- Joins a toy robot's arm to its torso. The arm turns all the way round by hand and must stay at any angle.
- Datum: the torso's side face on the shoulder axis.
- Torso, inward: an 18.4 mm bore, 3.2 mm deep, open behind. Two shells close round it.
- Friction comes from a 16 x 1.5 mm O-ring, which should be squeezed to 1.2 mm in that bore.
- Arm, outward: also two shells, starting at 0.4 mm, with a 19.1 mm square opening up to 4.05 mm out and free room behind. From the shells' seam, which runs through the axis, the opening narrows by 3° a side into each shell.
- The arm weighs 60 g, with its centre at most 97 mm from the axis. Expect about 190 mN m of friction, and children pulling on the arm.
- 200,000 pieces a year, for indoor use.

The arm's weight needs at most 0.06 × 9.81 × 97 = 57 mN m, well under the expected friction, so the ring alone can hold the pose. Its groove is 16 mm across and 2.1 mm wide, which leaves 1.2 mm for the 1.5 mm cord. The shank is 18.1 mm, so it turns freely in the 18.4 mm bore.

Both neighbours close round the peg, so it can have a flange at each end and needs no screw. A 23.6 mm flange sits behind the torso wall and a 28.5 mm disc behind the arm's. Between disc and torso, a 19 mm square makes the arm turn with the peg.

I mould it in acetal, which runs well against ABS. It parts along its axis, and a slide forms the bore: round under the groove, leaving 1.8 mm of wall, and square inside the square, leaving 2.2 mm, or 1.8 mm at the bore's corners, where the outside has tapered. Solid, it would sink and spoil the groove.

CAD program (CadQuery, mm):

```python
"""Shoulder peg."""

import math
import cadquery as cq

WALL = 1.7
DRAFT = 0.6  # the bore
SHUT_OFF_DRAFT = 3  # the square, which tapers like the arm's opening
SHOULDER_GAP = 0.4
SHOULDER_RING = 16
SQUEEZED, PEG_PLAY, GROOVE = 1.2, 0.15, 2.1
SEAT, FLANGE, FLANGE_RISE, PEG_WALL = 3.2, 2.4, 2.6, 1.8
KEY_HALF, KEY_CORE, KEY_LENGTH = 9.5, 7.3, 3.8
RUNNING = 0.2


def tan(degrees):
    return math.tan(math.radians(degrees))


def seat_radius(ring):
    return ring / 2 + SQUEEZED


def peg_profile(ring, root):
    """Shank, ring groove and flange; the cones of the flange are its draft."""
    shank, flange = seat_radius(ring) - PEG_PLAY, seat_radius(ring) + FLANGE_RISE
    g0, g1, f0, f1 = (SEAT - GROOVE) / 2, (SEAT + GROOVE) / 2, SEAT + RUNNING, SEAT + RUNNING + FLANGE
    return [(root, shank), (g0 - 0.05, shank), (g0 + 0.05, ring / 2), (g1 - 0.05, ring / 2), (g1 + 0.05, shank), (f0, shank), (f0 + 0.15, flange), (f1 - 0.15, flange), (f1 + 0.25, 0)]


KEY_END = -SHOULDER_GAP - KEY_LENGTH


def shoulder_peg_bore():
    """Round through the shank, and square in the key."""
    root, tip, square_tip = -40, SEAT + FLANGE + 1, -2.8
    radius = SHOULDER_RING / 2 - PEG_WALL - 0.1
    round_bore = (
        cq.Workplane("XY")
        .polyline([(root, 0), (root, radius + (tip - root) * tan(DRAFT)), (tip, radius), (tip, 0)])
        .close()
        .revolve(360, (0, 0, 0), (1, 0, 0))
    )
    length = square_tip - root
    side = 2 * (KEY_CORE + length * tan(DRAFT))
    square_bore = cq.Workplane("YZ", origin=(root, 0, 0)).rect(side, side).extrude(length, taper=DRAFT)
    return round_bore.union(square_bore)


flange, back, shank = 1.5 * KEY_HALF, KEY_END - WALL, seat_radius(SHOULDER_RING) - PEG_PLAY
spool = (
    cq.Workplane("XY")
    .polyline([(back - 0.4, 0), (back + 0.1, flange), (KEY_END - 0.2, flange), (KEY_END, shank), *peg_profile(SHOULDER_RING, 0)[1:]])
    .close()
    .revolve(360, (0, 0, 0), (1, 0, 0))
)

key_back, key_front = KEY_END - 0.9, -0.25
key = (
    cq.Workplane("XY")
    .center((key_back + key_front) / 2, 0)
    .rect(key_front - key_back, 2 * KEY_HALF)
    .extrude(KEY_HALF, taper=SHUT_OFF_DRAFT)
)

result = spool.union(key).union(key.mirror("XY")).cut(shoulder_peg_bore())
```
